The fixed half of a telescopic column on a rolling table; 1,000 a year.

Datum: its lower end, on its axis. Front is the side with the height lock.

- Base: two square steel tubes, 38.1 mm wide with a 1.9 mm wall, which meet in a T under the column's axis; welded underneath.
- Inside, plastic shoes measuring 72.7 x 34.9 mm over their backs slide up and down.
- A plastic guide, 73.0 x 34.9 mm, drops into the mouth. Its flange rests on the top edge at 658 mm.
- M6 weld nuts with 7.9 mm pilots sit at 648 mm: one in the middle of each narrow side, and two on the back at 18 mm either side of the middle.
- The lock's sleeve has an 11.8 mm spigot in the front wall at 640.4 mm.

The overhanging tray brings 81 Nm in the plane of the wide faces, with 300 N sideways at the mouth. The lock may take a 100 N knock, 44.5 mm out from the front.

Stock rectangular tube of 76.2 x 38.1 mm with a 1.2 mm wall has a bore of 73.8 x 35.7. That leaves the shoes 0.55 mm behind each back and 0.4 at each side, room for the tube's tolerance.

The wide faces lie in the plane of the load, where the section modulus is 5,338 mm³. At the foot the stress is 81,000 / 5,338 = 15 MPa, so the thin wall is enough in S235, and it keeps the weight down.

It is too thin to tap. The nuts are therefore welded on, and the tube only needs 8 mm holes for their pilots, plus a 12 mm hole that locates the lock's sleeve. Each hole goes through one wall only.

The tube is sawn to 658 mm and drilled, and burrs inside are removed so that the guide and shoes enter. It is powder-coated after welding, with the threads masked.

The part in FreeCAD (millimetres):

```python
"""Outer column."""

import FreeCAD as App
import Part
from FreeCAD import Vector

TRAY_TOP = 850
RIM_H = 13
TRAY_WALL = 2.5
BOARD_T = 12
TUBE, TUBE_R = 38.1, 2.5  # 1 1/2 inch square
COLUMN_W, COLUMN_WALL = 76.2, 1.2  # 3 x 1 1/2 inch; 18 gauge wall, its seam mid-back in the guide's window
FINGER_GAP = 25  # stays open under the pad when the inner column stands on the base
ARM_H = 25.4
PAD_T = 4
STRAP_T = 4
FLANGE_T = 3
GIB_PITCH = 36
GUIDE_SCREW_DROP = 10
PIN_Z = 741
BOSS_HOLE_D = 12
CASTOR_H = 61
NUT_HEAD_T = 1.5
WELD_NUT_HOLE_D = 8
BASE_Z = CASTOR_H + NUT_HEAD_T
COLUMN_Z = BASE_Z + TUBE
BOARD_Z = TRAY_TOP - RIM_H - TRAY_WALL - BOARD_T
STRAP_Z = BOARD_Z - TRAY_WALL
ARM_Z = STRAP_Z - STRAP_T - ARM_H
PAD_Z = ARM_Z - PAD_T
MOUTH_Z = PAD_Z - FINGER_GAP - FLANGE_T
COLUMN_L = MOUTH_Z - COLUMN_Z
GIB_X = (-GIB_PITCH / 2, GIB_PITCH / 2)


def rounded_bar(width, depth, radius, length):
    bar = Part.makeBox(width, depth, length, Vector(-width / 2, -depth / 2, 0))
    upright = [e for e in bar.Edges if abs(e.tangentAt(e.FirstParameter).z) > 0.5]
    return bar.makeFillet(radius, upright)


column = rounded_bar(COLUMN_W, TUBE, TUBE_R, COLUMN_L).cut(
    rounded_bar(COLUMN_W - 2 * COLUMN_WALL, TUBE - 2 * COLUMN_WALL, TUBE_R - COLUMN_WALL, COLUMN_L)
)

boss_hole = Part.makeCylinder(  # locates the boss
    BOSS_HOLE_D / 2, TUBE, Vector(0, 0, PIN_Z - COLUMN_Z), Vector(0, -1, 0)
)
side_holes = Part.makeCylinder(
    WELD_NUT_HOLE_D / 2,
    2 * COLUMN_W,
    Vector(-COLUMN_W, 0, COLUMN_L - GUIDE_SCREW_DROP),
    Vector(1, 0, 0),
)
gib_holes = [
    Part.makeCylinder(
        WELD_NUT_HOLE_D / 2, TUBE, Vector(x, 0, COLUMN_L - GUIDE_SCREW_DROP), Vector(0, 1, 0)
    )
    for x in GIB_X
]

result = column.cut(boss_hole).cut(side_holes)
for hole in gib_holes:
    result = result.cut(hole)
Part.show(result)
```
